- The tub in a delivery robot's drawer. Guests take bottles, towels and food from it.
- It must hold 10 kg and at least 13 litres, and take a box 230 mm deep and 200 mm wide flat on its floor.
- Drinks spilt in it may not leak onto the drive below, and staff wipe it out in place.
- It stands on a sheet-metal pan, 1.9 mm thick. From the tub's centre, the pan has 5.2 mm holes at (±118, ±105) mm, x across, for 4.2 × 13 mm tapping screws from below. The pan also has a window of 130 × 170 mm near its middle. Three screw heads, 5.5 mm across and 2.4 mm high, stand on the pan under the tub, at x = 86 mm and y = −113, 7 and 127 mm from the tub's centre.
- Free room over the pan: 290 mm wide, 282 mm deep, 225 mm high.
- Number needed: 2,000 a year.

Spills decide the shape: the tub has no hole anywhere. I mould it in ABS with a 2.5 mm wall and 1° of draft. It is 278 × 270 mm at the foot, about 286 × 278 mm at the rim and 216 mm high, which fits the room and holds 15.6 litres to the brim.

The screws come from below into four blind bosses. Each pilot hole is 11.8 mm deep; through the pan the screw reaches 11.1 mm, and 2.2 mm of plastic closes the top. The bosses stand 8.5 mm above the floor, near the corners, and leave 227 mm between them for the box.

Feet and six crosswise ribs lift the floor 3 mm off the pan, which clears the screw heads there by 0.6 mm; the ribs and feet stand beside these heads. The ribs are 254 mm long, so they bridge the pan's window and carry the load to its edges. Corners of 20 mm and a rounded floor edge let a cloth reach everywhere.

The model, in CadQuery:

```python
"""Lower bin."""

import math
import cadquery as cq

SIDES = (1, -1)  # right, left
DRAFT = 1
BOSS = (8.4, 3.3)
BIN, BIN_HEIGHTS, BIN_WALL, BIN_FEET = (278, 270, 20), (216, 170), 2.5, 3


def rods(points, d, length, draft, start=0):
    """Upright cones that begin at height `start`; with positive draft they widen upwards."""
    cone = cq.Solid.makeCone(d / 2, d / 2 + length * math.tan(math.radians(draft)), length)
    return (
        cq.Workplane("XY", origin=(0, 0, start))
        .pushPoints(points)
        .eachpoint(lambda loc: cone.moved(loc), True)
    )


def rounded_rect(size, grow=0):
    """A rounded rectangle (width, height, corner)."""
    return (
        cq.Sketch()
        .rect(size[0] + 2 * grow, size[1] + 2 * grow)
        .vertices()
        .fillet(size[2] + grow)
    )


def bin_body(height, inset):
    sections = []
    for z in (BIN_FEET + inset, height + inset):
        grow = z * math.tan(math.radians(DRAFT)) - inset
        sections.append(rounded_rect(BIN, grow).moved(cq.Location(cq.Vector(0, 0, z))))
    return (
        cq.Workplane("XY")
        .placeSketch(*sections)
        .loft(ruled=True)
        .faces("<Z")
        .edges()
        .fillet(8 - inset)
    )


height = BIN_HEIGHTS[0]

feet = [(i * 118, k * 105) for i in SIDES for k in SIDES]

tub = bin_body(height, 0).cut(bin_body(height, BIN_WALL))

# ribs under the floor
rib = (
    cq.Workplane("XY")
    .placeSketch(rounded_rect((BIN[0] - 24, 1.5, 0.5)))
    .extrude(BIN_FEET + 1, taper=-DRAFT)
)
for y in (-90, -55, -20, 20, 55, 90):
    tub = tub.union(rib.translate((0, y, 0)))

# feet, and the stub of the sprue
tub = tub.union(rods(feet, 9, BIN_FEET + 1, DRAFT))
tub = tub.union(rods([(0, 0)], 5.4, BIN_FEET + 1, DRAFT))

tub = tub.union(rods(feet, BOSS[0], 10, -3, BIN_FEET + 1))
tub = tub.cut(rods(feet, BOSS[1], 11.8, -0.55))

result = tub
```
